Inside a sealed camera head, a steel pinion walks round a gear on a fixed 10 mm pin, and so tilts the head at 25° a second. If someone forces the head, the gear must slip on the pin at 1.9 N m. A bought tolerance ring does that: 10 mm bore, 6 mm long, needing an 11.5 mm seat.

Distances from the inner ring of the pin's bearing, towards the head's middle:
- bearing 6800: inner ring 12.9 mm across, outer ring from 13.5 mm
- head wall from 0 to 1 mm, with a 15 mm hole
- circlip on the pin, 9.8 to 10.8 mm; leave 0.1 mm of end play
- pin's end at 12.3 mm
- pinion teeth from 7.8 to 12.8 mm: module 0.5, 20 teeth, axis 23 mm from the pin

The head's front leaves 19.5 mm of radius. The room is dry. One per head, 30 a year.

The centre distance fixes the teeth: 2 × 23 / 0.5 - 20 = 72. The tip radius is 18.5 mm, inside the 19.5 mm allowed.

Slip caps the load at 1.9 N m / 18 mm = 106 N. On a 4 mm face that is 106 / (4 × 0.5 × 0.43), about 123 MPa at the tooth root. Free-cutting brass C360 bears it, hobs cleanly and runs well against the steel pinion. The blank is turned first.

Axially the gear fills the space between bearing and circlip. A hub of 18 mm stops short of the head's wall. From there a nose, 12.6 mm across and 1.4 mm long, passes the 15 mm hole and touches only the bearing's inner ring. At the toothed end the circlip lies in a recess 20 mm wide and 2.5 mm deep, so the teeth can reach out over it to the pinion.

The tolerance ring sits in an inner groove 6.2 mm long, closed at both ends, so slipping cannot walk it out. The bore beside it, 10.03 mm, centres the gear.

CAD program (CadQuery, mm):

```python
"""Tilt gear. Its tolerance ring lies in a groove. The nose stops on the bearing's inner ring, and the circlip lies in the recess.
z = 0 is the toothed end, 12.3 mm from the bearing's inner ring; z runs towards that ring"""

from math import acos, cos, pi, radians, sin, tan
import cadquery as cq

DOWEL_PLAY = 0.03
BEARINGS = {"608": (8, 22, 7, 12.5), "6800": (10, 19, 5, 12.9), "6801": (12, 21, 5, 14.9), "6901": (12, 24, 6, 15.8), "6001": (12, 28, 8, 17.1)}
FINE_MODULE = 0.5
TILT_TEETH = 72
FINE_BACKLASH = 0.08
FINE_W = 4
CLUTCH_L = 6
CLUTCH_ROOM = 1.5
TILT_GEAR_L, TILT_RECESS, TILT_CLUTCH_Z = 12.2, 2.5, 3.6  # the gear lies between its circlip and the bearing's inner ring, with 0.1 of play


def flank(module, teeth, backlash, r):
    """Half the angle of an involute tooth at radius r, 20 degree pressure angle."""
    pitch_r = module * teeth / 2
    roll = acos(min(pitch_r * cos(radians(20)) / r, 1))
    return (pi * module / 2 - backlash) / (2 * pitch_r) + tan(radians(20)) - radians(20) - tan(roll) + roll


def spur(module, teeth, backlash):
    """The closed outline of a spur gear with a tooth on +x."""
    tip, root = module * (teeth / 2 + 1), module * (teeth / 2 - 1.25)
    start = max(module * teeth / 2 * cos(radians(20)), root + 0.3 * module)
    radii = [start, start + 0.4 * (tip - start), tip]
    angles = [flank(module, teeth, backlash, r) for r in radii]
    foot = min(angles[0] + 0.15 * module / root, 0.94 * pi / teeth)
    polar = lambda r, a: (r * cos(a), r * sin(a))
    wp = cq.Workplane("XY").moveTo(*polar(root, -foot))
    for k in range(teeth):
        a = 2 * pi * k / teeth
        rise, fall = ([polar(r, a + s * h) for r, h in zip(radii, angles)] for s in (-1, 1))
        wp = (
            wp.lineTo(*rise[0])
            .threePointArc(rise[1], rise[2])
            .lineTo(*fall[2])
            .threePointArc(fall[1], fall[0])
            .lineTo(*polar(root, a + foot))
            .lineTo(*polar(root, a + 2 * pi / teeth - foot))
        )
    return wp.close()


seat, nose = BEARINGS["6800"][0], TILT_GEAR_L - 1.4

clutch = (
    cq.Workplane("XY", origin=(0, 0, TILT_CLUTCH_Z))
    .circle((seat + CLUTCH_ROOM) / 2)
    .extrude(CLUTCH_L + 0.2)
)

gear = (
    spur(FINE_MODULE, TILT_TEETH, FINE_BACKLASH)
    .extrude(FINE_W)
    .faces(">Z").workplane(origin=(0, 0, 0))
    .circle(18 / 2).extrude(nose - FINE_W)
    .faces(">Z").workplane(origin=(0, 0, 0))
    .circle(12.6 / 2).extrude(TILT_GEAR_L - nose)
    .faces(">Z").workplane(origin=(0, 0, 0))
    .hole(seat + DOWEL_PLAY)
    .faces(">Z").edges(cq.selectors.RadiusNthSelector(0)).chamfer(0.3)
    .faces("<Z").workplane(origin=(0, 0, 0))
    .hole(20, TILT_RECESS)
    .cut(clutch)
)

result = gear
```
